Each rotor of a small quadcopter has two blades that swing freely, so that they can be laid back for the pouch. This part joins them to the motor.

Datum: centre of the motor's top face.

- The shaft, 2 mm across, stands 1.6 mm above the face. Two M1.6 threads lie 4.5 mm either side of it.
- Each blade ends in an eye 7.2 mm across and 3 mm thick with a 3.82 mm bore. The eyes turn about the axes of the two threads.
- A cap goes on top. It has recesses 3.8 mm across and 0.4 mm deep on the same axes, and M1.6 screws pass through it into the motor.
- Tightening the screws must not pinch the blades, yet a tip 63 mm from its eye may flap 2 mm at most either way.
- At 8,400 rpm each blade pulls outward with about 25 N. The motor gives 9 mN m.
- Crashes are usual. 400,000 a year.

The screws have to be tight and the blades loose, so the clamping force must pass beside the eyes. The hub does this with two hollow pins, moulded in one with a plate. Nylon 6 suits them: it takes crashes and lets the eyes slide.

Each pin is 3.6 mm across and stands 3.6 mm above the plate. Its top 0.4 mm enters the cap, which leaves 3.2 mm between plate and cap for an eye of 3 mm. The 0.2 mm left over lets a tip flap about 0.2 / 7.2 x 63 = 1.8 mm either way.

A 1.8 mm hole through each pin passes the screw and leaves a 0.9 mm wall. Even if the plate alone holds the pin, 25 N at 1.6 mm height bends it with only about 9 MPa. The motor's torque puts 1 N on each screw.

The plate is 1.6 mm thick, level with the shaft's end, and a 2.1 mm hole centres it there. Its outline, 16.2 x 7.2 mm, follows the two eyes.

The part in CadQuery (millimetres):

```python
"""Hub. Sits on the motor's shaft; the screws draw the cap onto its hollow pins, which leaves the blades free.

Hub and cap guide each eye with 0.2 of play, so that a tip flaps 2 at most."""

import cadquery as cq

M16_CLEAR = 1.8
SHAFT_D = 2
PIN_X = 4.5
PIN_D = 3.6
PIN_H = 3.2
EYE_R = 3.6
HUB_T = 1.6

PINS = [(PIN_X, 0), (-PIN_X, 0)]

hub = (
    cq.Workplane("XY")
    .slot2D(2 * PIN_X + 2 * EYE_R, 2 * EYE_R)
    .extrude(HUB_T)
    .faces(">Z")
    .workplane(origin=(0, 0, 0))
    .pushPoints(PINS)
    .circle(PIN_D / 2)
    .extrude(PIN_H + 0.4)
    .faces(">Z")
    .edges()
    .chamfer(0.2)
    .faces(">Z")
    .workplane(origin=(0, 0, 0))
    .pushPoints(PINS)
    .hole(M16_CLEAR)
    .pushPoints([(0, 0)])
    .hole(SHAFT_D + 0.1)
)

result = hub
```
